This is the half of a zinc die for two medallions that sits on the fixed platen. Origin: middle of the parting face; x toward the platen, y to the machine's rear, z up.

- Other half: 76 mm thick, with both Ø40 cavities, at y ±38, and the runner.
- Two Ø16 guide pins, at y −56, z 48 and y 56, z −48, are pressed into this part and slide in the other half.
- A Ø32 sprue bush is pressed through the middle. Its collar behind the part centres it in the platen.
- Platen: upright T-slots 12 at y ±52, with M10 nuts.
- The closed die must be at least 120 mm thick, and at most 160 mm wide by 200 mm high.
- Locking force 250 kN; zinc at up to 430 °C and 22 MPa.
- Cooling water at 4 bar, with G1/8 connectors on the rear side.
- Number: 100 a year.

Both cavities lie in the other half, so this one has a plain parting face. It must stay flat under 250 kN and against hot zinc. I mill it from H13, harden it, and then grind both faces and the bores, since hardening moves them.

The other half is 76 mm thick, so 44 mm here makes up the required 120 mm. The body is 156 × 140 mm. At the back a 15 mm flange reaches to z ±98, and its four Ø11 holes at y ±52, z ±84 meet the T-slots outside the body.

Water runs in a U of Ø8.8 drillings, centred 18 mm behind the parting face. Two go in from the rear side at z ±28, above and below the medallions, and a third from underneath joins them. The first two leave 7.6 mm of steel to the sprue bush. The outer ends are threaded G1/8; a plug shuts the lower one.

The part in OpenSCAD (millimetres):

```openscad
// Cover die.

$fn = 96;
eps = 0.01;

CLEAR_10 = 11;  // ISO 273
G18 = 9.73;
G18_DEPTH = 10;
POINT = 0.3;  // height of a drill's point, in diameters
SLOT_Y = 52;
COVER_T = 44;
DIE_Y = 78;
DIE_Z = 70;
DIE_EAR = 98;
DIE_FLANGE = 15;
DIE_BOLTS = [for (y = [-SLOT_Y, SLOT_Y], z = [-84, 84]) [y, z]];
DIE_GUIDES = [[-56, 48], [56, -48]];
SPRUE_BUSH_D = 32;
DIE_GUIDE_D = 16;
WATER_X = 18;
WATER_Z = 28;
WATER_D = 8.8;
WATER_TURN = -51;

// Holes along x through the whole thickness, at [y, z] places.
module drill_x(d, places = [[0, 0]]) {
    rotate([90, 0, 90])
        for (p = places)
            translate([p[0], p[1], -eps])
                cylinder(d = d, h = COVER_T + 2 * eps);
}

// A water hole drilled up from z = 0, with the drill's point beyond its depth
// and a wider bore for the G1/8 thread at its mouth.
module water_hole(depth) {
    rotate_extrude()
        polygon([
            [0, -eps],
            [G18 / 2, -eps],
            [G18 / 2, G18_DEPTH],
            [WATER_D / 2, G18_DEPTH],
            [WATER_D / 2, depth],
            [0, depth + POINT * WATER_D]
        ]);
}

// From the parting face at x = 0 to the clamping flange at x = COVER_T,
// with a water passage round the bore in its centre.
difference() {
    union() {
        translate([0, -DIE_Y, -DIE_Z])
            cube([COVER_T, 2 * DIE_Y, 2 * DIE_Z]);
        translate([COVER_T - DIE_FLANGE, -DIE_Y, -DIE_EAR])
            cube([DIE_FLANGE, 2 * DIE_Y, 2 * DIE_EAR]);
    }

    drill_x(CLEAR_10, DIE_BOLTS);
    drill_x(DIE_GUIDE_D, DIE_GUIDES);
    drill_x(SPRUE_BUSH_D);

    for (z = [-WATER_Z, WATER_Z])
        translate([WATER_X, DIE_Y, z])
            rotate([90, 0, 0])
                water_hole(DIE_Y - WATER_TURN + 6);
    translate([WATER_X, WATER_TURN, -DIE_Z])
        water_hole(DIE_Z + WATER_Z + 6);
}
```
